Each rear wheel of an indoor cart stands up through a cut-out in the steel deck, and its spray must be kept off the electrics beside it. Measured from the axle and the tyre's inner face: the tyre is 300 mm across and 64 mm wide; the deck's top lies 98 mm above the axle; the deck's edge runs 6 mm inboard of the tyre, and 129 mm ahead of the axle; to the rear and on the outside the cut-out is open. A circuit board begins 13 mm inboard, and the plastic hood's wall stands about 50 mm outboard. The guard carries no load but its own weight. Two go on each cart, 800 a year.

Thirteen millimetres between tyre and board leave room for one thin wall. I use 1.5 mm S235, laser-cut and folded to a tray that is open below and on the outside, then welded to the deck and powder coated with it.

The inner wall takes the space from 6.5 to 8 mm inboard. It stands on the deck just inside its edge, 6.5 mm from the tyre and 5 mm from the board. The tyre rises 52 mm above the deck; the guard is 61 mm high, which leaves 7.5 mm under its top. The end walls stand 131 mm from the axle. At deck level the tyre reaches only 114 mm, so they clear it by about 16 mm. The front one is welded to the deck; the rear one has no deck under it, and hangs from its fold and from the top. Cut off level with the folds, the end walls and the top would miss each other by about 2 mm along each upper corner, and could let spray through to the electrics. So the end walls rise 1.5 mm higher and the top runs 1.5 mm further at each end, until their edges touch. Each corner is welded shut over its 47 mm, with the small hole where the folds meet, before the guard is coated. The top runs 39 mm outboard and stops short of the hood, which can then be lifted off freely.

The part in CadQuery (millimetres):

```python
"""Wheel guard. x counts from the cart's middle, with the tyre's inner face at 266, y from the axle and z from the deck's top; DECK_TOP and HOUSING_TOP are heights above the floor."""

import cadquery as cq

BEND_RADIUS = {1.5: 1.5, 2: 2, 3: 3, 4: 4, 5: 5, 6: 8, 8: 10, 10: 12}  # inside, by sheet thickness
DECK_TOP = 248
HOUSING_X, HOUSING_HALF, HOUSING_TOP, HOUSING_T = (258, 305), 131, 309, 1.5  # the guards over the rear wheels

(inner, outer), half, top = HOUSING_X, HOUSING_HALF, HOUSING_TOP - DECK_TOP
radius = BEND_RADIUS[HOUSING_T]
corner = HOUSING_T + radius
width = outer - inner
on_y = (False, True, False)  # boxes centred on the axle only

# side wall and end walls
walls = (
    cq.Workplane("XY", origin=(inner, 0, 0))
    .box(width, 2 * half, top - corner, centered=on_y)
    .edges("|Z and <X")
    .fillet(corner)
)
walls_inside = (
    cq.Workplane("XY", origin=(inner + HOUSING_T, 0, 0))
    .box(width - HOUSING_T, 2 * (half - HOUSING_T), top - corner, centered=on_y)
    .edges("|Z and <X")
    .fillet(radius)
)
walls = walls.cut(walls_inside)

# side wall and top
cover = (
    cq.Workplane("XY", origin=(inner, 0, 0))
    .box(width, 2 * (half - corner), top, centered=on_y)
    .edges("|Y and <X and >Z")
    .fillet(corner)
)
cover_inside = (
    cq.Workplane("XY", origin=(inner + HOUSING_T, 0, 0))
    .box(width - HOUSING_T, 2 * (half - corner), top - HOUSING_T, centered=on_y)
    .edges("|Y and <X and >Z")
    .fillet(radius)
)
cover = cover.cut(cover_inside)

# the upper corners: top and end walls run on until their edges touch, and weld fills the rest
corners = (
    cq.Workplane("XY", origin=(inner, 0, top - corner))
    .rarray(1, 2 * half - corner, 1, 2)
    .box(width, corner, corner, centered=on_y)
)
# inside, the corners are as thin as the sheet
corners_inside = cq.Workplane("XY", origin=(inner + corner, 0, top - corner)).box(
    width - corner, 2 * (half - HOUSING_T), corner - HOUSING_T, centered=on_y
)

result = walls.union(cover).union(corners.cut(corners_inside))
```
